The rim of a thin plastic end cover on a car wash carriage needs a fixed point on each side. This small bracket stands on the outer face of a steel end plate, which is the datum, and backs the cover's side wall: 34 mm out from the datum that wall's inner face lies 355.3 mm from the carriage's mid-line, and it leans in by 2.6° as it goes outward. One M6 screw comes from outside through the cover at that point, and nobody can reach behind; a hand on the rim may press with 200 N. The place is wet, and 800 are needed a year.

An L of 6 mm S235 does it: a foot flat on the end plate, where it is welded, and a leg against the cover. The fold is 92.6° instead of 90°, so that the leg follows the cover's draft and the screw doesn't pull the skin out of shape.

Since the screw is driven blind, the leg is tapped, and 6 mm gives M6 a thread of its own diameter. The hole lies on the flat, clear of the 8 mm inside bend, with 12 mm of leg beyond its centre. With a width of 40 mm, 200 N at 34 mm makes 6.8 N m on 240 mm³, or 28 MPa.

The strip is laser-cut, folded once, galvanised together with the end plate, and tapped last.

CAD program (CadQuery, mm):

```python
"""Rim tab: x runs out from the end plate's outer face, and z sideways from the carriage's mid-line."""

import math
import cadquery as cq

BRACKET = 6
BEND_R = 8
END_X = 886  # outer face of an end plate
COVER_T, DRAFT = 4, 2.6
LEAN = math.tan(math.radians(DRAFT))
TAB_W = 40
CAP_X = 905
CAP_HALF = 360
RIM_TAB_X = 920
TAP = 6  # thread, cut at its major diameter


def cap_side(x, inset=0):
    """Half the width of an end cover at x from the end plate, inset from its skin."""
    return CAP_HALF + (CAP_X - END_X - x) * LEAN - inset * math.hypot(1, LEAN)


RIM_TAB_REACH = RIM_TAB_X - END_X
FOOT = CAP_HALF - 60
TIP = RIM_TAB_REACH + 12  # end of the tab, at mid-thickness
TIP_DX = BRACKET / 2 * math.sin(math.radians(DRAFT))

outer_corner = (0, cap_side(0, COVER_T))
inner_corner = (BRACKET, cap_side(BRACKET, COVER_T + BRACKET))

strip = (
    cq.Workplane("XZ")
    .polyline([
        (0, FOOT),
        outer_corner,
        (TIP + TIP_DX, cap_side(TIP + TIP_DX, COVER_T)),
        (TIP - TIP_DX, cap_side(TIP - TIP_DX, COVER_T + BRACKET)),
        inner_corner,
        (BRACKET, FOOT),
    ])
    .close()
    .extrude(TAB_W / 2, both=True)
    .edges(cq.selectors.NearestToPointSelector((outer_corner[0], 0, outer_corner[1])))
    .fillet(BEND_R + BRACKET)
    .edges(cq.selectors.NearestToPointSelector((inner_corner[0], 0, inner_corner[1])))
    .fillet(BEND_R)
)

# tapped hole, square to the leaning tab
hole_plane = cq.Plane(
    origin=(RIM_TAB_REACH, 0, cap_side(RIM_TAB_REACH, COVER_T)),
    xDir=(0, 1, 0),
    normal=(LEAN, 0, 1),
)
hole = cq.Workplane(hole_plane).circle(TAP / 2).extrude(2 * BRACKET, both=True)

result = strip.cut(hole)
```
